Rear half of the case for a switch's spring mechanism. Origin on the mounting plate at the control shaft's axis; X right, Y up, Z forward; mm.
- Between two poles 35 apart. Their 5.2 holes at Z 20.5 take a rod sleeve, 5 across, at Y 34.5, and are free for locating at Y -34.5.
- Upper half: joint at Z 30.5, two 2.9 tapping screws at (12.5, 43.5) and (-12.5, -43.5).
- Working shaft along X at Z 30.5: 24.6 across in the left wall, 11 in the right.
- Control shaft: end 8.4 across, at Z 2.3. The actuator on it rests at Z 5.
- The actuator's two cranks, 4.8 across at radius 11.5, stop 45 degrees either side of Y, held there by 4.5 N m.
- Two pins, 4 across, at Y +-42 from Z 1.5. Spring arms on them at Z 9 to 11 push outwards with 560 N; the upper half takes half.
- 20,000 a year.

Everything must drop in from the front, so this is an open tray, 35 x 97 mm, split at the working shaft's axis and holding half of each of its bearings. PA6-GF30 V0 insulates the mechanism from the live poles beside it. It is moulded with 2 mm walls, and the screw bosses are cored from behind.

The pins stand in bosses joined to the end walls, because the springs push outwards. The bosses stop at Z 8.8, just under the spring arms. 280 N on 7.3 x 4 mm is 10 MPa.

Four cradles, tied to the side walls, catch the cranks at both ends of travel. At rest each takes 4.5 N m / (2 x 11.5 mm) = 196 N, and its hollow fits the crank so that the load spreads. The blow is harder: past dead centre the two springs fall from 560 to 229 N over 4.3 mm and give up 3.4 J, and what the contacts, the handle and friction leave of it lands on the cradles. That is not proven yet: switch moulded samples through the full mechanical life and look for cracks at the cradles before release. A short ring on the floor guides the control shaft and carries the actuator at Z 5.

On each side, a spigot 5 mm across and 1.8 mm long enters the pole's free hole; the rod passes through the other.

The model, in build123d:

```python
"""Lower frame."""

from functools import cache
from math import cos, radians, sin
from build123d import *

DRAFT = 0.6
WALL = 2
PLAY = 0.2
HALF = 17.5                     # half the width of a module
INNER = HALF - WALL
AXIS = 30.5                     # rotor axis, from the mounting face
ACTUATOR_TURN = 90
ROD_X = 10
ROD_Y = 34.5
ROD_HOLE = 5.2
JOURNAL = 12.3
FRAME_Y = 48.5
CRANK = 11.5
ANCHOR = 42
SPRING_Z = 10
GUIDE_T = 2
KNUCKLE = 2.5
ANCHOR_D = 4
ANCHOR_Z = 1.5
ACTUATOR_R = 7.5
ACTUATOR_Z = 5
DRIVE_R = 4.4
NECK_R = 5.5
FRAME_SCREWS = [(12.5, 43.5), (-12.5, -43.5)]


def level(z):
    return Plane.XY.offset(z)


def polar(r, angle, aside=0):
    """The point r along a ray and aside to its left."""
    return r * cos(radians(angle)) - aside * sin(radians(angle)), r * sin(radians(angle)) + aside * cos(radians(angle))


def flipped(points):
    """A half outline, closed by its mirror image in the X axis."""
    return [*points, *((x, -y, *r) for x, y, *r in reversed(points))]


def outline(points, mode=Mode.ADD):
    """Sketches a face through corners (x, y) or (x, y, radius)."""
    face = Face(Wire.make_polygon([p[:2] for p in points]))
    for x, y, r in (p for p in points if len(p) == 3):
        face = face.fillet_2d(r, face.vertices().sort_by_distance((x, y))[:1])
    add(face, mode=mode)


def drafted(sketch, amount, mode=Mode.ADD, angle=DRAFT, both=False, rounding=0):
    """Extrudes a sketch so that it narrows away from its plane, with true planes and cones, and rounds the far end."""
    plane, faces, solids = sketch.workplanes[0], sketch.sketch.faces(), []
    extrude(amount=amount, mode=Mode.PRIVATE)
    for length in (amount, -amount)[:1 + both]:
        way = Plane(plane.origin, z_dir=plane.z_dir * length)
        for face in faces:
            solid = Solid.extrude(face, plane.z_dir * length)
            solid = solid.draft([f for f in solid.faces() if abs(f.normal_at().dot(plane.z_dir)) < 0.5], way, angle)
            solids.append(solid.fillet(rounding, solid.faces().sort_by(Axis(way.origin, way.z_dir))[-1].edges()) if rounding else solid)
    add(solids, mode=mode)


def frame_body(height, side):
    """Half the mechanism's case from the parting at the rotor axis: side 1 is the upper frame. A tie rod passes one way, spigots enter the poles the other."""
    with BuildPart() as p:
        with BuildSketch(level(AXIS)) as s:
            Rectangle(50, 2 * FRAME_Y)
        drafted(s, side * height)
        Box(2 * HALF, 200, 200, mode=Mode.INTERSECT)
        with BuildSketch(Plane.YZ):
            with Locations((side * ROD_Y, AXIS + side * ROD_X)):
                Circle(ROD_HOLE / 2 - 0.1)
        extrude(amount=HALF + 1.8, both=True)
        for way in (1, -1):
            with BuildSketch(Plane.YZ.offset(way * HALF)):
                with Locations((-side * ROD_Y, AXIS + side * ROD_X)):
                    Circle(ROD_HOLE / 2)
            extrude(amount=-way * 2.5, mode=Mode.SUBTRACT)
    return p.part


def frame_room(height, side):
    """The hollow of a frame, round its screw bosses, with half of each bearing."""
    x, y = (v - 3 for v in FRAME_SCREWS[0])
    half = [(INNER, WALL - FRAME_Y, 1), (INNER, y, 0.8), (x, y, 3), (x, FRAME_Y - WALL, 0.8)]
    with BuildPart() as p:
        with BuildSketch(level(AXIS)) as s:
            outline([*half, *((-u, -v, r) for u, v, r in half)])
        drafted(s, side * (height - WALL), rounding=0.4)
        for radius, way in ((JOURNAL + PLAY, -1), (NECK_R + 0.1, 1)):
            with BuildSketch(Plane.YZ):
                with Locations((0, AXIS)):
                    Circle(radius)
            extrude(amount=way * 20)
    return p.part


@cache
def lower_body():
    with BuildPart() as p:
        add(frame_body(AXIS, -1))
        with BuildSketch() as s:
            with Locations(FRAME_SCREWS):
                Circle(1.9)
        drafted(s, AXIS - 10, Mode.SUBTRACT)
    return p.part


@cache
def make_lower_frame():
    boss_top = SPRING_Z - GUIDE_T / 2 - PLAY
    with BuildPart() as p:
        add(lower_body())
        add(frame_room(AXIS, -1), mode=Mode.SUBTRACT)
        with BuildSketch(level(WALL)) as s:  # cradles that stop the actuator's cranks
            (x0, y0), (x1, y1) = (polar(r, 90 - ACTUATOR_TURN / 2, -1.9) for r in (ACTUATOR_R + 1.8, CRANK + 2.5))
            outline(flipped([(x0, y0), (x1, y1), (INNER + 1, y1)]))
            outline(flipped([(x0 + 2.2, y0 - 2.2), (x1 + 1.8, y1 - 2.5), (INNER + 1, y1 - 2.5)]), Mode.SUBTRACT)
            with Locations([polar(CRANK, way * (90 - ACTUATOR_TURN / 2)) for way in (1, -1)]):
                Circle(KNUCKLE - 0.1, mode=Mode.SUBTRACT)
            mirror(about=Plane.YZ)
        drafted(s, SPRING_Z)
        with BuildSketch(level(WALL)) as s:  # bearing of the control shaft, on which the actuator rides
            Circle(DRIVE_R + 2.2)
            Circle(DRIVE_R - 0.05, mode=Mode.SUBTRACT)
        drafted(s, ACTUATOR_Z - WALL)
        with BuildSketch(level(WALL)) as s:  # bosses for the anchor pins
            outline([(-3.3, ANCHOR - 3.3, 3.2), (3.3, ANCHOR - 3.3, 3.2), (3.3, FRAME_Y - 1), (-3.3, FRAME_Y - 1)])
            mirror(about=Plane.XZ)
        drafted(s, boss_top - WALL)
        with BuildSketch(level(boss_top)) as s:  # room for the guides' eyes to swing
            Rectangle(7, 2 * (ANCHOR + 4.9))
        drafted(s, AXIS - boss_top, Mode.SUBTRACT, -DRAFT)
        with BuildSketch(level(ANCHOR_Z)) as s:
            with Locations((0, ANCHOR), (0, -ANCHOR)):
                Circle(ANCHOR_D / 2 + 0.05)
        drafted(s, SPRING_Z, Mode.SUBTRACT, -DRAFT)
        with BuildSketch(level(AXIS)) as s:
            with Locations(FRAME_SCREWS):
                Circle(1.2)
        drafted(s, -8.5, Mode.SUBTRACT)
    return p.part


result = make_lower_frame()
```
